Inside a dispenser's spout, this part holds the tube's plug while the spout housing slides 4 mm up and down on it. Take the front of the plug's Ø10 flange as zero and the tube's axis as height zero. Ahead of the flange the plug is Ø7, with a 0.3 mm barb from 3.7 mm on; a Ø3 tube follows. The housing guides a cross wall in grooves whose floors are 20.6 mm apart and which are about 4 mm wide, rests on it at height +5.5 mm, and when raised is stopped at −9.8 mm. A Ø15 knuckle centred 17 mm ahead, its top edge rounded 4 mm, rises with the housing to −5 mm. The housing is 18 mm wide inside at 26 mm ahead and 17 mm at 31 mm. Fingers need something to hold there while raising it. Pressure pushes the plug forward with 73 N. It is autoclaved at 121 °C; 20,000 a year.

The 73 N goes from the flange into a cross wall 3.6 mm thick and out to the grooves at its ends. Below the eye 6.3 mm of wall remains, which bends at about 17 MPa; PP carries that, and it also springs and survives the autoclave.

The eye is Ø7, countersunk on the flange side. A slit above it, 3.4 mm wide, lets the tube in sideways and then lets the eye open over the barb.

A floor 1.4 mm thick runs forward under the tube and ties the side cheeks together. It steps up to −4.8 mm over the knuckle, 0.2 mm clear of it when raised. At the front, two pairs of 1.1 mm blades stand beside the tube. They narrow forward with the housing and give the fingers their hold once it is up.

It is injection moulded, parted at the floor, with front and rear slides for the blades' feet and the plug's seat.

CAD program (CadQuery, mm):

```python
"""Carrier. It holds the tube's plug, here called the coupling; two pairs of blades step down from its cheeks, beside the tube, and give a hold while the housing is raised.

Forward is -Y and up is +Z. The front of the plug's flange is at y = -44, the tube's axis at x = 0, z = 49.
"""

import cadquery as cq

PLAY = 0.2  # a side, between mouldings
DRAFT_ANGLE = 0.7
OUTLET_Y, OUTLET_Z = -8, 49
BOSS_Z = 29.3
BOSS_TOP = 62.8
VALVE_L = 33
LATCH_LIFT, GUIDE_X, GUIDE_TIP, GUIDE_T = 4, 8.3, 10.1, 3.6
COUPLING_Y = OUTLET_Y - VALVE_L
COUPLING_FLANGE = 3
SPIGOT_D = 7
CARRIER_Y, CARRIER_Z, CARRIER_FLOOR, CARRIER_TOP = COUPLING_Y - COUPLING_FLANGE, 39.2, 43, 51
CARRIER_CREST, CHEEK_T, CHEEK_TOP = OUTLET_Z + SPIGOT_D / 2 + 2, 1.4, 49
STEP_T, STEP_ROUND = 1.1, 0.4
STEP_YS, STEP_ZS, STEP_GAPS, STEP_WS, STEP_LEANS = (-70.5, -74.7), (39, CARRIER_FLOOR), (4, 2.6), (8.9, 8.4), (0.7, 1.4)  # lower and upper blade
KNUCKLE_Y = -61
KNUCKLE_D = 15
KNUCKLE_TOP = 40
BRIDGE_Y, BRIDGE_Z = KNUCKLE_Y + KNUCKLE_D / 2 + 1, KNUCKLE_TOP + LATCH_LIFT + PLAY
TUBE_D = 3


def rib(xs, ys, root, tip):
    """A flat rib or core with draft, xs by ys at its root."""
    return (
        cq.Workplane("XY", origin=(sum(xs) / 2, sum(ys) / 2, root))
        .rect(abs(xs[1] - xs[0]), abs(ys[1] - ys[0]))
        .extrude(tip - root, taper=DRAFT_ANGLE)
    )


def step_blade(y, foot, gap, width, lean):
    """A thin blade beside the tube: widest at its foot, its outer edge leaning in."""
    outline = (
        cq.Sketch()
        .polygon([(gap, foot), (width, foot), (width - lean, foot + 4), (width - lean - 0.1, CHEEK_TOP), (gap + 0.2, CHEEK_TOP), (gap, foot)])
        .vertices("<Y")
        .fillet(STEP_ROUND)
        .reset()
    )
    blade = cq.Workplane("XZ", origin=(0, y, 0)).placeSketch(outline).extrude(-STEP_T)
    upper, lower = (rib((0, 2 * width), (y, y + STEP_T), CARRIER_FLOOR, end) for end in (CHEEK_TOP, BOSS_Z))
    return blade.intersect(upper.union(lower))


side, back, floor = GUIDE_X - 1.2, CARRIER_Y - GUIDE_T, CARRIER_FLOOR
ends, half = (back + 1, *(y + STEP_T / 2 for y in STEP_YS)), []

# cross wall; its ends run in the housing
lower_wall, upper_wall = (rib((-GUIDE_TIP, GUIDE_TIP), (CARRIER_Y, back), floor, end) for end in (CARRIER_Z, CARRIER_CREST))
shoulders = (
    cq.Workplane("XY", origin=(0, (CARRIER_Y + back) / 2, CARRIER_TOP))
    .pushPoints([(way * (5.5 + GUIDE_TIP) / 2, 0) for way in (1, -1)])
    .rect(GUIDE_TIP - 5.5, GUIDE_T)
    .extrude(BOSS_TOP - CARRIER_TOP)
)
carrier = (
    lower_wall.union(upper_wall)
    .cut(shoulders)
    .copyWorkplane(cq.Workplane(cq.Plane((0, CARRIER_Y, OUTLET_Z), (1, 0, 0), (0, 1, 0))))
    .pushPoints([(0, 0)])
    .cskHole(SPIGOT_D, SPIGOT_D + 0.8, 60, depth=GUIDE_T)
)
# the tube enters by this slit, which then lets the eye spring over the plug's barb
carrier = carrier.cut(rib((-TUBE_D / 2 - PLAY, TUBE_D / 2 + PLAY), (CARRIER_Y + 1, back - 1), CARRIER_CREST, OUTLET_Z))

# the floor ties the cheeks together, and steps up over the raised knuckle
carrier = carrier.union(
    cq.Workplane("YZ")
    .polyline([(ends[0], floor), (BRIDGE_Y, floor), (BRIDGE_Y - 0.2, BRIDGE_Z), (ends[1], BRIDGE_Z), (ends[1] + 0.1, BRIDGE_Z + CHEEK_T),
               (BRIDGE_Y + 0.5, BRIDGE_Z + CHEEK_T), (BRIDGE_Y + 2, floor + CHEEK_T), (ends[0], floor + CHEEK_T)])
    .close()
    .extrude(side, both=True)
)

for k, step in enumerate(zip(STEP_YS, STEP_ZS, STEP_GAPS, STEP_WS, STEP_LEANS)):
    outer = STEP_WS[k] - STEP_LEANS[k] - 0.3
    half += [step_blade(*step), rib((outer - CHEEK_T, outer), ends[k:k + 2], floor, CHEEK_TOP)]
for piece in half:
    carrier = carrier.union(piece).union(piece.mirror("YZ"))

result = carrier
```
